- Swivel pin of the front caster of a floor robot. The caster must stay in when the robot is lifted, yet pull out by hand for cleaning.
- Datum: underside of the fork's roof, heights upward.
- Fork: plastic, bore 3.92 mm from 0 to 5.2 mm. The stem must not turn in it.
- Chassis socket: plastic, bore 4.15 mm from 5.2 to 19.2 mm, open at the top. The stem turns in it.
- A bought O-ring, 3.2 x 0.7 mm, rests just above the socket.
- Below: a 19 mm roller, its axis 11.3 mm down and 6 mm behind the stem.
- Load: 15 N upward, or 15 N sideways at the floor, 20.8 mm below the datum.
- Dust, hair, some water.
- 50,000 a year.

A sideways knock of 15 N at the floor acts 26 mm below the socket's mouth: 390 N·mm. On a 4 mm shank that is 62 MPa, modest for steel. The shank is pressed into the 3.92 mm fork bore and turns with 0.15 mm of play in the socket.

A head 7 mm across and 1.2 mm thick bears under the fork's roof, so a pull on the fork draws the stem out with it. Its lower edge is chamfered and clears the roller by about 1 mm.

The groove starts 0.05 mm above the socket. It is 1 mm wide and 3.2 mm across, so the ring stands at 4.6 mm, over the 4.15 mm bore. It holds the caster's weight and squeezes through at a pull. No bending reaches this thinner section. A chamfered tip leads the stem in.

A headed blank with a rolled groove wastes less steel than turning the 7 mm head from bar.

CAD program (build123d, mm):

```python
"""Caster stem. Its O-ring springs out over the socket and keeps the caster in; a pull takes it out for cleaning.
Here z = 0 is the floor; the underside of the fork's roof, from which the brief measures, lies at z = 20.8."""

from build123d import *

DRAFT = 1
CASTER_TOP = 40
ROLLER_D = 19
STEM_D = 4
SIDE = Plane.YZ


def discs(d, *spots):
    with BuildSketch() as s:
        with Locations(*spots or [(0, 0)]):
            Circle(d / 2)
    return s.sketch


def shape(*corners, r=0):
    turn = sum(a[0] * b[1] - b[0] * a[1] for a, b in zip(corners, corners[1:] + corners[:1]))
    with BuildSketch() as s:
        Polygon(*(corners if turn > 0 else corners[::-1]), align=None)
        if r:
            fillet(s.vertices(), r)
    return s.sketch


def tapered(sketch, start, end, lean=DRAFT, on=Plane.XY):
    """The sketch extruded from start to end along the plane's normal; it narrows toward the end by lean degrees."""
    solids = []
    for face in sketch.faces():
        solid = Solid.extrude(face.moved(Location((0, 0, start))), (0, 0, end - start))
        if lean:
            sides = [f for f in solid.faces() if abs(f.normal_at().Z) < 0.5]
            solid = solid.draft(sides, Plane((0, 0, start), z_dir=(0, 0, end - start)), lean)
        solids.append(solid.moved(on.location))
    return Part(solids)


def pocket(sketch, start, end, lean=DRAFT, on=Plane.XY):
    """A drafted pocket or window, with its mouth at start."""
    add(tapered(sketch, start, end, lean, on), mode=Mode.SUBTRACT)


def turned(*profile):
    """The (radius, z) profile revolved about z, with its seam to the rear."""
    with BuildPart() as p:
        revolve(SIDE * shape(*profile), Axis.Z)
    return p.part


FORK_Z = ROLLER_D + 1.8
STEM_GROOVE = CASTER_TOP + 0.05
GROOVE_D = 3.2
GROOVE_W = 1
STEM_PROFILE = [(0, FORK_Z - 1.2), (3.2, FORK_Z - 1.2), (3.5, FORK_Z - 0.9), (3.5, FORK_Z), (STEM_D / 2, FORK_Z), (STEM_D / 2, STEM_GROOVE + 2.6), (STEM_D / 2 - 0.4, STEM_GROOVE + 3), (0, STEM_GROOVE + 3)]

with BuildPart() as p:
    add(turned(*STEM_PROFILE))
    pocket(discs(STEM_D + 1) - discs(GROOVE_D), STEM_GROOVE, STEM_GROOVE + GROOVE_W, 0)

result = p.part
```
